The gear chamber behind our loading arm's elbow needs a lid that also carries the motor that rolls the forearm. Take the joint face as zero and measure backwards.

The motor's axis is 117 mm from the roll axis, 18° below the horizontal, on the left seen from behind. Its 100 mm square flange has a 95 mm spigot 3 mm long and four holes for M8 on a 115 mm circle, and must sit at 40 mm. It goes in with its pinion fitted, 70.5 mm over the teeth. The motor weighs 5.6 kg, is 148 mm long and peaks at about 9 Nm.

On the roll axis a turning sleeve, 45 mm across, comes out to 20 mm with cables inside; a 45 x 60 x 8 lip seal runs on it. The housing's rim reaches about 106 mm round the roll axis and 73 mm round the motor's. At the lower right, seen from behind, it is flattened to 98 mm from the roll axis, to clear the elbow's lever.

Grease must stay in and coolant out. We build 300 a year.

What matters here is the gears' 117 mm centre distance. The load is small, and the piece rides on the elbow, so it is a light sand casting in A356, milled on both faces.

The plate is 16 mm thick. A 110 mm square pad rises from it to put the motor's face at 40 mm. The 95 mm pilot is bored right through, so the 70.5 mm pinion passes with the motor, and a shallow recess round it takes an O-ring. The motor's M8 threads are 18 mm deep, because aluminium needs the length.

Two 8 mm pin holes, far apart on the rim, fix the motor's place relative to the housing; eight M8 screws only clamp. A film of flange sealant closes the joint. The lip seal sits in a 60 mm bore, 8 mm deep, over a 52 mm hole that clears the sleeve. Two M8 ports, above and below the roll axis, let grease in and out.

CAD program (CadQuery, mm):

```python
"""Rear cover. The joint face lies at x = -20, and backwards is -X; the roll axis runs along X at y = 0, z = 172, with Z up."""

import math
import cadquery as cq

RISE = 172
STOCK, DRAFT, LEAD_IN = 3, 1.5, 0.5
PILOT_PLAY = 0.04
GLAND = 1.2  # depth for an O-ring of 1.5 cord, which is squeezed a fifth


def polar(r, angle, at=(0, 0)):
    return at[0] + r * math.cos(math.radians(angle)), at[1] + r * math.sin(math.radians(angle))


def bolt_circle(d, count, start=0, at=(0, 0)):
    return [polar(d / 2, start + 360 * k / count, at) for k in range(count)]


def square(size, r, at=(0, 0)):
    return [(*p, r) for p in bolt_circle((size - 2 * r) * math.sqrt(2), 4, 45, at)]


def across(x):
    """A workplane square to the roll axis; its coordinates are y and z."""
    return cq.Workplane("YZ", origin=(x, 0, 0))


def wire(outline, x, inset=0):
    """An outline of arcs (y, z, radius) as a wire; tangents join one arc to the next."""
    normals = [
        math.degrees(math.atan2(b[1] - a[1], b[0] - a[0]) - math.acos((a[2] - b[2]) / math.dist(a[:2], b[:2])))
        for a, b in zip(outline, outline[1:] + outline[:1])
    ]
    path = across(x)
    for k, (u, v, r) in enumerate(outline):
        sweep = (normals[k] - normals[k - 1]) % 360
        start, middle, end = [polar(r - inset, normals[k - 1] + sweep * t, (u, v)) for t in (0, 0.5, 1)]
        path = path.lineTo(*start) if k else path.moveTo(*start)
        path = path.threePointArc(middle, end)
    return path.close().val()


def drafted(outline, start, parting):
    """A cast body that has its outline at the parting and leans in towards the start."""
    inset = (parting - start) * math.tan(math.radians(DRAFT))
    return cq.Workplane(obj=cq.Solid.makeLoft([wire(outline, start, inset), wire(outline, parting)], True))


def turned(profile, spots):
    """Solids of revolution along X from (radius, x) corners."""
    solid = cq.Workplane("XZ").polyline(profile).close().revolve(360, (0, 0, 0), (0, 1, 0)).val()
    return across(0).pushPoints(spots).eachpoint(lambda loc: solid.moved(loc), True)


def bored(level, at, d, depth):
    """A bore from the rear with a lead-in at its mouth."""
    r = d / 2
    mouth = [(0, level - 0.5), (r + LEAD_IN, level - 0.5), (r + LEAD_IN, level), (r, level + LEAD_IN)]
    return turned([*mouth, (r, level + depth), (0, level + depth)], [at])


def blind_holes(level, inward, spots, d, depth, pilot, deep):
    """Tapped or reamed holes, each with the rest of its drilled hole below."""
    tip = deep + pilot / 2 * math.tan(math.radians(20))
    profile = [(0, -0.5), (d / 2, -0.5), (d / 2, depth), (pilot / 2, depth), (pilot / 2, deep), (0, tip)]
    return turned([(r, level + inward * w) for r, w in profile], spots)


SERVO_CIRCLE, SERVO_PILOT = 115, 95
ROLL_CENTRE_DISTANCE = 1.5 * (45 + 111) / 2

ROLL_AXIS = (0, RISE)
ROLL_MOTOR_BEARING = -18
ROLL_MOTOR = polar(ROLL_CENTRE_DISTANCE, ROLL_MOTOR_BEARING, ROLL_AXIS)
HOUSING_REAR = -20
REAR_COVER_OUTLINE = [(*polar(5, 95, ROLL_AXIS), 101), *[(*polar(23, a, ROLL_AXIS), 83.5) for a in (180, 280)], (*ROLL_MOTOR, 73)]  # flattened toward the lever
REAR_COVER_SCREWS = [*[polar(96, a, ROLL_AXIS) for a in (62, 110, 160, 200, 262)], *[polar(64, a, ROLL_MOTOR) for a in (-90, 0, 80)]]
REAR_COVER_DOWELS = [polar(96, 135, ROLL_AXIS), polar(64, -18, ROLL_MOTOR)]
REAR_COVER_X, ROLL_MOTOR_X, ROLL_SEAL = -34, -60, (45, 60, 8)
ROLL_PORTS = [polar(62, a, ROLL_AXIS) for a in (90, -90)]  # grease filler and drain

# casting
cover = drafted(REAR_COVER_OUTLINE, REAR_COVER_X - 2, HOUSING_REAR + STOCK).faces("<X").edges().fillet(1.5)
motor_pad = drafted(square(110, 14, ROLL_MOTOR), ROLL_MOTOR_X - STOCK, -25)
result = cover.union(motor_pad).cut(across(-70).pushPoints([ROLL_AXIS]).circle(26).extrude(70))

# joint face and motor face
result = result.intersect(
    cq.Workplane("XY")
    .box(HOUSING_REAR - ROLL_MOTOR_X, 400, 400)
    .translate(((HOUSING_REAR + ROLL_MOTOR_X) / 2, 40, RISE))
)

# dowels
result = result.cut(blind_holes(HOUSING_REAR, -1, REAR_COVER_DOWELS, 8.02, 9, 7.7, 10))

# O-ring recess, motor pilot and motor screws
result = (
    result
    .cut(across(ROLL_MOTOR_X - 0.5).pushPoints([ROLL_MOTOR]).circle((SERVO_PILOT + 4) / 2).extrude(GLAND + 0.5))
    .cut(bored(ROLL_MOTOR_X + GLAND, ROLL_MOTOR, SERVO_PILOT + PILOT_PLAY, HOUSING_REAR - ROLL_MOTOR_X - GLAND + 0.4))
    .cut(blind_holes(ROLL_MOTOR_X, 1, bolt_circle(SERVO_CIRCLE, 4, 45, ROLL_MOTOR), 8, 18, 6.75, 21.75))
)

# sleeve seal
result = result.cut(bored(REAR_COVER_X - 2, ROLL_AXIS, ROLL_SEAL[1], ROLL_SEAL[2]))

# screw seats, screws and grease ports
result = (
    result
    .cut(across(REAR_COVER_X - 2.5).pushPoints(REAR_COVER_SCREWS).circle(7.5).extrude(2.5))
    .cut(across(REAR_COVER_X - 0.5).pushPoints(REAR_COVER_SCREWS).circle(4.5).extrude(20))
    .cut(across(REAR_COVER_X - 2.5).pushPoints(ROLL_PORTS).circle(4).extrude(20))
)
```
